Inside each face of an arm pad, a stiff backing carries the foam and bolts to the frame. Measured down the face from the crest's axis, the covered pad is 508 mm wide and ends at 184 mm at its sides and 240 mm in the middle. The cover is 1 mm vinyl; its 22 mm hem wraps round to the back, is held by 10 mm staples and must lie flush under a flat back panel. A steel plate behind, 374 mm wide, ends 160 mm down; its M8 bolts form a rectangle of 240 × 70 mm centred at 100 mm. The panel's 4 mm screws sit at 456 × 116 mm, centred at 104 mm. The face slopes 49° and takes 1,780 N vertically. Two per pad, 1,000 a year.

Staples, wood screws and glue all want wood, and plywood holds them in every direction. At 18 mm it takes the 10 mm staples without their points coming through, and M8 tee nuts 15 mm long. The nuts go in from the foam side, so the bolts pull them tighter.

The lower edge stands 80 mm past the steel plate. With 1,170 N square to the face there, the stress is 1,170 × 80 / 27,300 mm³ = 3.4 MPa, low for plywood.

The outline is the pad's less 1 mm for the vinyl, with the same bowed lower edge, and starts 28 mm down the face. On the back a rebate 1 mm deep and 21.5 mm wide along the sides and lower edge takes the hem flush. The back edge is rounded to 5 mm, so the vinyl is not cut where it turns. Bolt holes are 10 mm, and 2.8 mm pilots guide the panel's screws. One router set-up, back up, does it all.

CAD program (OpenSCAD, mm):

```openscad
// Board. Its back lies on z = 0, rebated for the cover's hem.

$fn = 96;

PAD_BOLTS = [240, 70];
PAD_BOLT_DROP = 100;
PAD_W = 508;
PAD_SIDE_DROP = 184;
PAD_DROP = 240;
PAD_CORNER_R = 26;
PAD_BACK_R = 6;
COVER_T = 1;
HEM = 22;
BOARD_T = 18;
BOARD_TOP = 28;
HEM_PLAY = 0.5;
TNUT_D = 10;
PANEL_SCREWS = [456, 116];
PANEL_SCREW_DROP = 104;
PILOT_D = 2.8;
ISLAND = [HEM + HEM_PLAY, BOARD_TOP + PAD_BACK_R];  // inset and top of the board's back inside its rebate
TOP_CORNER_R = 10;
eps = 0.01;

// Four places on a rectangle.
function grid(pitches, y = 0) =
    [for (s = [-1, 1], t = [-1, 1]) [s * pitches[0] / 2, y + t * pitches[1] / 2]];

BOLT_PLACES = grid(PAD_BOLTS, -PAD_BOLT_DROP);
SCREW_PLACES = grid(PANEL_SCREWS, -PANEL_SCREW_DROP);

// The bowed lower edge and the centres of the corners beside it.
sag = PAD_DROP - PAD_SIDE_DROP;
bow_r = (pow(PAD_W / 2, 2) + pow(sag, 2)) / (2 * sag);
bow_y = bow_r - PAD_DROP;
corner_x = PAD_W / 2 - PAD_CORNER_R;
corner_y = bow_y - sqrt(pow(bow_r - PAD_CORNER_R, 2) - pow(corner_x, 2));
bow_angle = asin(corner_x / (bow_r - PAD_CORNER_R));

// The pad's outline with its bowed lower edge, from the drop `top` downward, shrunk all round by `shrink`.
module face_outline(inset, top, shrink = 0) {
    r = bow_r - inset - shrink;
    hull() {
        for (s = [-1, 1]) {
            translate([s * (PAD_W / 2 - inset - TOP_CORNER_R), -top - TOP_CORNER_R])
                circle(r = TOP_CORNER_R - shrink);
            translate([s * corner_x, corner_y])
                circle(r = PAD_CORNER_R - inset - shrink);
        }
        polygon([for (i = [0 : $fn])
            let (a = bow_angle * (2 * i / $fn - 1))
            [r * sin(a), bow_y - r * cos(a)]]);
    }
}

// The board inside the cover, its back edge rounded.
module rounded_block() {
    r = PAD_BACK_R - COVER_T;
    steps = $fn / 4;
    hull() {
        for (i = [0 : steps - 1]) {
            a = 90 * i / steps;
            translate([0, 0, COVER_T + r * (1 - cos(a))])
                linear_extrude(eps)
                    face_outline(COVER_T, BOARD_TOP, r * (1 - sin(a)));
        }
        translate([0, 0, PAD_BACK_R])
            linear_extrude(BOARD_T - PAD_BACK_R)
                face_outline(COVER_T, BOARD_TOP);
    }
}

module holes(places, d) {
    for (p = places)
        translate([p[0], p[1], -eps])
            cylinder(d = d, h = BOARD_T + 2 * eps);
}

module board() {
    difference() {
        union() {
            rounded_block();
            linear_extrude(BOARD_T / 2)
                face_outline(ISLAND[0], ISLAND[1]);
        }
        holes(BOLT_PLACES, TNUT_D);
        holes(SCREW_PLACES, PILOT_D);
    }
}

board();
```
